A sensor head sits on top of a fixed mast frame, while the inner mast stages rise through it. Two levels, 230 mm apart, need a horizontal frame; ideally both use one piece.

Zero: the centre plane, and the front face of the head's upright post; y rearward.

- Post: steel tube 80 x 50 mm between the levels, y = 0 to 50, with leads running up inside.
- The lower level sits on a 50 mm thick mast tie, held by M8 x 60 screws from below at (±330, 200) and (±330, 350).
- On the upper level a laser stand is held by M6 screws at (±56, 65).
- Moving parts: the stage's top, ±316 wide from y = 200 rearward; chain wheels from y = 177; hose pulleys near x = ±154 from y = 170, and the hose that runs over one of them from y = 168. The fixed rails' backs are at x = ±318.
- A 7 kg instrument arm reaches forward from the post.
- Not wider than 720 mm. 800 a year.

The frame has to surround moving parts on three sides and stay open behind. It becomes a U, laser-cut from 10 mm S235 plate. The instruments are light; the thickness serves the M8 threads.

Each leg is 23 mm wide, from x = 321 to 344. That leaves 5 mm to the moving stage and 3 mm to the rails' backs, with the M8 threads in between. The whole head can be set down over the mast.

The front edge tapers from the legs to the post, 90 mm wide there. The inner edge stands at y = 168, 9 mm ahead of the chain wheels, and steps forward to y = 158 in the middle, 12 mm clear of the hose pulleys and 10 mm clear of the hose.

A 36 mm hole over the post lets the leads out. Both levels get all the holes, so one piece serves twice, and the unused threads do no harm.

The part in OpenSCAD (millimetres):

```openscad
/*
Head frame. One above, one below; the stages rise through the opening.

The post's front face, the brief's y = 0, lies at y = 600 here; z = 0 is the plate's underside.
*/

$fn = 96;

SIDES = [1, -1];
OUTER_X = 318;
TIE_Y0 = 766;
HOSE_OFF = -19;
SHEAVE_X = 173;
HOSE_X = SHEAVE_X + HOSE_OFF;
HEAD_T = 10;
HEAD_PLAN = [[254, 662], [344, 760], [344, 985]];
POST_Y = 600;
POST_W = 80;
POST_D = 50;
HEAD_BOLTS = [for (s = SIDES, y = [800, 950]) [s * 330, y]];
STAND_Y = 618;
STAND_HOLES = [[-56, 47], [56, 47]];

// A right half, followed by its left half.
function mirrored(points) = [
    each points,
    for (i = [len(points) - 1 : -1 : 0]) [-points[i][0], points[i][1], points[i][2]]
];

function xy(p) = [p[0], p[1]];
function unit(v) = v / norm(v);

// Points of an arc of radius r at corner p, tangent to the directions a and b.
function corner(p, a, b, r) =
    let (
        half = acos(a * b) / 2,
        centre = p + unit(a + b) * r / sin(half),
        from = p + a * r / tan(half) - centre,
        start = atan2(from[1], from[0]),
        sweep = sign(cross(b, a)) * (180 - 2 * half),
        steps = ceil(abs(sweep) * $fn / 360)
    )
    [for (i = [0 : steps]) centre + r * [cos(start + sweep * i / steps), sin(start + sweep * i / steps)]];

// Closed outline through [x, y, corner radius].
module outline(points) {
    n = len(points);
    polygon([
        for (k = [0 : n - 1])
            let (
                p = xy(points[k]),
                r = points[k][2],
                a = unit(xy(points[(k + n - 1) % n]) - p),
                b = unit(xy(points[(k + 1) % n]) - p)
            )
            each (r > 0 ? corner(p, a, b, r) : [p])
    ]);
}

module drill(d, points) {
    for (p = points)
        translate(p) circle(d = d);
}

module plate() {
    linear_extrude(HEAD_T)
        difference() {
            outline(mirrored([
                [POST_W / 2 + 5, POST_Y, 0],
                concat(HEAD_PLAN[0], [5]),
                concat(HEAD_PLAN[1], [8]),
                concat(HEAD_PLAN[2], [0]),
                [OUTER_X + 3, HEAD_PLAN[2][1], 0],
                [OUTER_X + 3, TIE_Y0 + 2, 6],
                [HOSE_X + 45, TIE_Y0 + 2, 20],
                [HOSE_X + 20, TIE_Y0 - 8, 20]
            ]));
            drill(8, HEAD_BOLTS);
            drill(36, [[0, POST_Y + POST_D / 2 + 2]]);
            translate([0, STAND_Y]) drill(6, STAND_HOLES);
        }
}

plate();
```
